A stowed toy quadcopter has to be seen and protected under this hinged cover, opened by a thumb. With z measured from the controller's back and the origin at the well's centre, it closes on a round rim 46.5 mm across at z 30. Propeller hubs reach z 36.4 at 16 mm from the centre. It turns on a 1.5 x 14 mm pin along x at y 20.8, z 33.6, held in a knuckle 9.7 mm wide and 3.6 mm thick that reaches z 35.8. At 110° a fixed stop, 6.7 mm wide, meets whatever lay at y 23.1, z 36.5 to 37.7 when shut, and must hold 5 N at the far edge. Opposite the hinge, a fixed bar has its inner face at y -21.3 and its underside at z 28.8, over a slot 6.6 mm wide. Indoor use, 300,000 a year.

The cover must be clear and must also bend at its catch, so it is moulded in PC with a polished cavity. The wall is 1.2 mm and the crown rises to z 40.2, which leaves about 1.1 mm over the hubs.

Two ears, about 1.8 mm thick with 1.7 mm bores, turn on the pin's ends with 0.25 mm beside the knuckle. The crown runs on over the knuckle as a strut. At 110° it meets the stop end-on: 5 N x 44.5 mm / 3.5 mm = 63 N, or about 10 MPa on its tip. The skirt is cut away behind the hinge so that it clears the rim as it swings.

The catch is a tongue 1.05 mm thick, freed by slits that run into the crown, so the crown's edge bends with it. Its barb stands out 0.8 mm and overlaps the bar by 0.6 mm. Four ribs give the thumb a grip. Slides form the ear bores, ribs and barb.

CAD program (CadQuery, mm):

```python
"""Lid."""

from math import radians, sqrt, tan
import cadquery as cq

SIDES = (-1, 1)
RIM = 30
BLOCK_X = 7
HINGE_Y, HINGE_Z = 20.8, 33.6
KNUCKLE_X = 4.85
AXLE_D = 1.5
AXLE_PLAY = 0.2
AXLE_DRAFT = 0.55
BAR_Z = 28.8
LID_R, LID_WALL, LID_EDGE, LID_TOP, LID_CORNER = 23.3, 1.2, 37.4, 40.2, 2.6
LID_FOOT = RIM
EAR_X, EAR_T, EAR_R = KNUCKLE_X + 0.25, 1.9, 2
NOTCH_Y, EAR_FOOT, CROSSBAR_FOOT, CROSSBAR_T = HINGE_Y - EAR_R - 0.1, HINGE_Z - EAR_R, 36.5, 1.15
STRUT_X, STRUT_ROOT = 3.1, 38.4  # the crown runs on over the knuckle as a strut, which stands on the stop behind it when the lid is open
STRUT_TIP = [(23.1, CROSSBAR_FOOT), (23.05, 37.7)]
TONGUE_X, TONGUE_FOOT_X, TONGUE_Y, TONGUE_T, TONGUE_TIP, TONGUE_ROOT = 5.1, 2.7, -21.1, 1.05, 27.1, 36.8
TONGUE_GAP, SLIT_END = 1.1, -18.4  # the slits run on into the crown's edge, which bends with the tongue
BARB, BARB_X, BARB_PLAY = 0.8, 2, 0.25
GRIP_RIBS, GRIP_PITCH, GRIP_RISE, GRIP_T, LEDGE_T, LEDGE_GAP = 4, 0.85, 0.3, 1.05, 1.1, 0.5


def drafted(xs, ys, *levels, r=0):
    """A body of one rectangle, with corner radius r, through levels (inset, height)."""
    (x0, x1), (y0, y1) = sorted(xs), sorted(ys)
    sections = []
    for inset, z in levels:
        section = cq.Sketch().rect(x1 - x0 - 2 * inset, y1 - y0 - 2 * inset)
        if r:
            section = section.vertices().fillet(max(r - inset, 0.2))
        sections.append(section.moved(cq.Location(cq.Vector((x0 + x1) / 2, (y0 + y1) / 2, z))))
    return cq.Workplane("XY").placeSketch(*sections).loft(ruled=True)


def turned(*corners):
    """A body of revolution about z from corners (radius, height)."""
    return cq.Workplane("XZ").polyline(corners).close().revolve(360, (0, 0, 0), (0, 1, 0))


def peg(d0, z0, d1, z1):
    """A drafted round post or hole."""
    return turned((0, z0), (d0 / 2, z0), (d1 / 2, z1), (0, z1))


def crowned(foot_r, foot, edge_r, edge, top, corner):
    """A drum with a domed top and a rounded edge."""
    rise = top - edge
    dome_r = (edge_r**2 + rise**2) / (2 * rise)
    dome_centre = cq.Vector(0, top - dome_r)
    up = cq.Vector(edge_r - foot_r, edge - foot).normalized()
    inward = cq.Vector(-up.y, up.x)
    # the rounding's centre, seen from the dome's, lies one corner radius inside both wall and dome
    offset = cq.Vector(edge_r, edge) + inward * corner - dome_centre
    along = offset.dot(up)
    drop = along - sqrt(along**2 - offset.dot(offset) + (dome_r - corner) ** 2)
    centre = offset - up * drop
    wall_end = dome_centre + centre - inward * corner
    dome_end = dome_centre + centre * (dome_r / (dome_r - corner))
    return (
        cq.Workplane("XZ")
        .moveTo(0, top)
        .lineTo(0, foot)
        .lineTo(foot_r, foot)
        .lineTo(wall_end.x, wall_end.y)
        .tangentArcPoint((dome_end.x, dome_end.y), relative=False)
        .tangentArcPoint((0, top), relative=False)
        .close()
        .revolve(360, (0, 0, 0), (0, 1, 0))
    )


def outline_prism(corners, width):
    """A side outline (y, z) drawn out along x."""
    return cq.Workplane("YZ", origin=(-width / 2, 0, 0)).polyline(corners).close().extrude(width)


def lid_room():
    """The inside of the lid, less the hinge box."""
    return (
        crowned(LID_R - LID_WALL + 0.03, LID_FOOT - 1, LID_R - LID_WALL - 0.2, LID_EDGE - LID_WALL + 0.2, LID_TOP - LID_WALL, LID_CORNER - LID_WALL)
        .cut(drafted((-EAR_X - EAR_T, EAR_X + EAR_T), (NOTCH_Y - CROSSBAR_T, 26), (0.03, CROSSBAR_FOOT), (-0.08, LID_TOP), r=0.8))
        .cut(drafted((-EAR_X - EAR_T + 0.1, EAR_X + EAR_T - 0.1), (NOTCH_Y + 0.3, 26), (0.05, EAR_FOOT), (-0.04, LID_TOP), r=0.5))
    )


def lid_notch(*levels):
    return drafted((-EAR_X, EAR_X), (NOTCH_Y, 28), *levels)


def skirt_relief():
    """The skirt is cut away behind the hinge, so that it clears rim and propellers as the lid swings."""
    return outline_prism([(HINGE_Y - 0.6, LID_FOOT - 0.1), (25, LID_FOOT - 0.1), (25, LID_FOOT + 4.7)], 2 * LID_R)


def thumb_gap():
    """The opening in skirt and crown that frees the tongue."""
    gap = drafted((-TONGUE_X - TONGUE_GAP, TONGUE_X + TONGUE_GAP), (-32, SLIT_END), (0, LID_FOOT - 1), (-0.15, LID_TOP + 1), r=0.5)
    return gap.cut(drafted((-TONGUE_X, TONGUE_X), (TONGUE_Y, 0), (0, TONGUE_ROOT - 1), (0.06, LID_TOP + 1)))


def tongue():
    """The catch, with its barb and the ribbed grip that a thumb presses inward."""
    inner, foot = TONGUE_Y + TONGUE_T, LID_FOOT + LEDGE_GAP
    catch = (
        outline_prism([(TONGUE_Y, foot), (inner, foot), (inner + 0.06, TONGUE_ROOT + 0.4), (TONGUE_Y + 0.06, TONGUE_ROOT + 0.4), (TONGUE_Y, foot + LEDGE_T)], 2 * TONGUE_X)
        .union(outline_prism([(TONGUE_Y, TONGUE_TIP), (inner - 0.04, TONGUE_TIP), (inner, foot), (TONGUE_Y, foot)], 2 * TONGUE_FOOT_X))
        .union(outline_prism([(TONGUE_Y, TONGUE_TIP), (TONGUE_Y, BAR_Z - BARB_PLAY), (TONGUE_Y - BARB, BAR_Z - BARB_PLAY - 0.02), (TONGUE_Y - BARB, BAR_Z - BARB_PLAY - 0.3)], 2 * BARB_X))
    )
    ribs = [(LID_R + rise, foot + (k + f) * GRIP_PITCH) for k in range(GRIP_RIBS) for rise, f in ((0, 0), (GRIP_RISE, 0.5))]
    top = foot + GRIP_RIBS * GRIP_PITCH
    # cored behind the ribs
    core = peg(2 * (LID_R - GRIP_T), foot + LEDGE_T, 2 * (LID_R - GRIP_T + 0.04), top).intersect(
        drafted((GRIP_T - TONGUE_X, TONGUE_X - GRIP_T), (-25, 0), (0.04, foot), (0, top))
    )
    grip = (
        turned((0, foot), *ribs, (LID_R, top), (0, top))
        .cut(core)
        .intersect(drafted((-TONGUE_X, TONGUE_X), (-25, TONGUE_Y + 0.2), (0, RIM), (0, TONGUE_ROOT)))
    )
    return catch.union(grip)


def strut():
    """The clear tab over the knuckle: the lid's opening stop, loaded along its length."""
    root = NOTCH_Y - 0.5
    return (
        outline_prism([(root, CROSSBAR_FOOT), *STRUT_TIP, (root, STRUT_ROOT + 0.1)], 4 * STRUT_X)
        .edges(cq.selectors.NearestToPointSelector((0, *STRUT_TIP[1])))
        .fillet(0.2)
        .intersect(drafted((-STRUT_X, STRUT_X), (15, 27), (0, CROSSBAR_FOOT), (0.08, LID_TOP)))
    )


def ear_back(side):
    """Fills an ear out to a full wall behind the pin."""
    back = HINGE_Y + EAR_R
    return (
        outline_prism([(HINGE_Y, EAR_FOOT), (back, EAR_FOOT), (back - 0.1, LID_EDGE - 0.3), (HINGE_Y - 0.4, LID_EDGE - 0.3)], 4 * BLOCK_X)
        .edges(cq.selectors.NearestToPointSelector((0, back - 0.1, LID_EDGE - 0.3)))
        .fillet(EAR_R)
        .intersect(drafted((side * KNUCKLE_X, side * (EAR_X + EAR_T)), (15, 27), (0, EAR_FOOT), (0.1, LID_TOP)))
        .cut(lid_room())
    )


def ear_core(side):
    """The bearing for the pin in one ear; it runs on out through the skirt."""
    bore, reach = AXLE_D + AXLE_PLAY, 2 * LID_R
    end_r = bore / 2 + (reach - KNUCKLE_X) * tan(radians(AXLE_DRAFT))
    return (
        cq.Workplane("XY", origin=(0, HINGE_Y, HINGE_Z))
        .polyline([(side * KNUCKLE_X, 0), (side * KNUCKLE_X, bore / 2), (side * reach, end_r), (side * reach, 0)])
        .close()
        .revolve(360, (0, 0, 0), (1, 0, 0))
    )


def make_lid():
    lid = crowned(LID_R, LID_FOOT, LID_R - 0.2, LID_EDGE + 0.2, LID_TOP, LID_CORNER).cut(lid_room())
    for s in SIDES:
        lid = lid.union(ear_back(s))
    lid = lid.cut(lid_notch((-0.12, LID_FOOT - 1), (0, HINGE_Z), (-0.12, LID_TOP + 1)))
    lid = lid.cut(skirt_relief()).union(strut())
    for s in SIDES:
        lid = lid.cut(ear_core(s))
    return lid.cut(thumb_gap()).union(tongue())


result = make_lid()
```
